Each outer pole of a three-pole changeover switch needs supply terminals below its shaft, and this one serves the front row at the left and the rear row at the right, 40,000 a year. Its bar is centred 30 mm from the shaft's vertical plane and takes 250 A from two 16 mm wide knives that are flat over their middle 5.2 mm, reach 50 mm from the axis, stand 2.4 mm apart, must be spread by 0.6 mm, and lie level when off and at 45° when closed; they meet the opposite contact 28° from level and should touch this one 4 to 5° later, so that both ends are not spread at once. A housing seam clamps it, with a 6 mm peg 16.5 mm from that plane and 36.5 mm down, a 16 mm tie-rod boss on the plane 38.5 mm down, and a bottom wall from 43.1 to 47 mm down. The M10 lug bolt is 75.5 mm down, and the lug face must shift 4.5 mm outward along the shaft for room between cables, which also pull and twist the bar.

Copper strip 3 mm thick spreads the knives by the required 0.6 mm, and at 25 mm wide it carries 250 / 75 = 3.3 A/mm². The part is stamped, bent, tumbled and silver plated.

The contact edge starts 24 mm below the shaft, which leaves 16 mm to the level knives. Its outer part slopes away, so the knives reach it later than the opposite contact. The flat middle of each knife still lands fully on copper.

Cable loads should not rest on clamping alone. An ear on the inner side takes the peg in a 6.2 mm hole, and a notch 4 mm deep on the other side locks into the housing. The ear stops 1 mm short of the tie-rod boss. The narrowest copper above the lug, 21 mm between the notch and the ear's shoulder, carries 250 / 63 = 4.0 A/mm².

The 4.5 mm crank begins outside the housing, so the clamped part stays flat. It ends about 60 mm below the shaft, leaving 28 mm of flat pad for the lug. The inside bend radius is 4.5 mm, one and a half thicknesses.

The model, in FreeCAD:

```python
"""Cranked lower terminal.

Y runs down from the shaft's axis, and Z outward along the shaft from the middle of the clamped part.
X = 0 is the bar's middle, 30 mm from the shaft's vertical plane, and X runs toward that plane.
"""

import math

import FreeCAD as App
import Part
from FreeCAD import Vector

AXIS = 88  # shaft to the ends of the terminals
BAR_W, BAR_T, BOLT_HOLE, BOLT_END = 25, 3, 11, 12.5
CRANK_R = 4.5
CRANK = [(50, 0), (58, 4.5), (AXIS, 4.5)]
PAD = [(BAR_W / 2, 43, 0.5), (BAR_W / 2, AXIS, 0.5)]
LOWER_EAR = [(14, 24, 1.5), (14, 30, 1), (21, 30, 1), (21, 43, 1), *PAD]
LOWER_NOTCH = [(-4, 24, 1.5), (6, 28.5, 3), (BAR_W / 2, 35, 1.5), (BAR_W / 2, 38, 0.5), (8.5, 38, 0.8), (8.5, 43, 0.8), *PAD]
EAR_PEG_AT = (13.5, 36.5)
EAR_PEG_D = 6
POCKET_PLAY = 0.1
BODY = 94


def whole(half, left):
    return [*half, *[(-x, y, r) for x, y, r in reversed(left)]]


def outline(corners):
    """The face of a polygon in XY, given as (x, y, corner radius)."""
    points = [Vector(x, y, 0) for x, y, _ in corners]
    bends = []
    for i, (_, _, r) in enumerate(corners):
        p = points[i]
        if not r:
            bends.append((p, p, p))
            continue
        a = (points[i - 1] - p).normalize()
        b = (points[(i + 1) % len(points)] - p).normalize()
        half_angle = a.getAngle(b) / 2
        setback = r / math.tan(half_angle)
        middle = p + (a + b).normalize() * (r / math.sin(half_angle) - r)
        bends.append((p + a * setback, middle, p + b * setback))

    edges = []
    for i, (start, middle, end) in enumerate(bends):
        edges.append(Part.LineSegment(bends[i - 1][2], start).toShape())
        if corners[i][2]:
            edges.append(Part.Arc(start, middle, end).toShape())
    return Part.Face(Part.Wire(edges))


def bent(line, thickness, radius, width):
    """A strip cranked up along its middle line, given as four (y, z) corners."""
    (y0, z0), (y1, z1), (y2, z2), (y3, z3) = line
    t = thickness / 2
    shift = t * math.tan(math.atan2(z2 - z1, y2 - y1) / 2)
    inner, outer = radius, radius + thickness
    side = outline([
        (y0, z0 - t, 0), (y1 + shift, z1 - t, outer), (y2 + shift, z2 - t, inner), (y3, z3 - t, 0),
        (y3, z3 + t, 0), (y2 - shift, z2 + t, outer), (y1 - shift, z1 + t, inner), (y0, z0 + t, 0),
    ])
    strip = side.extrude(Vector(0, 0, width))
    # x, y, z of the profile become y, z, x
    strip.Placement = App.Placement(Vector(-width / 2, 0, 0), App.Rotation(Vector(1, 1, 1), 120))
    return strip


face = outline(whole(LOWER_EAR, LOWER_NOTCH))
face.translate(Vector(0, 0, -BAR_W))
bar = face.extrude(Vector(0, 0, 2 * BAR_W))
bar = bar.common(bent([(0, 0), *CRANK], BAR_T, CRANK_R, BODY))

for x, y, d in [(0, AXIS - BOLT_END, BOLT_HOLE), (*EAR_PEG_AT, EAR_PEG_D + 2 * POCKET_PLAY)]:
    bar = bar.cut(Part.makeCylinder(d / 2, 2 * BAR_W, Vector(x, y, -BAR_W)))

result = bar.removeSplitter()
Part.show(result)
```
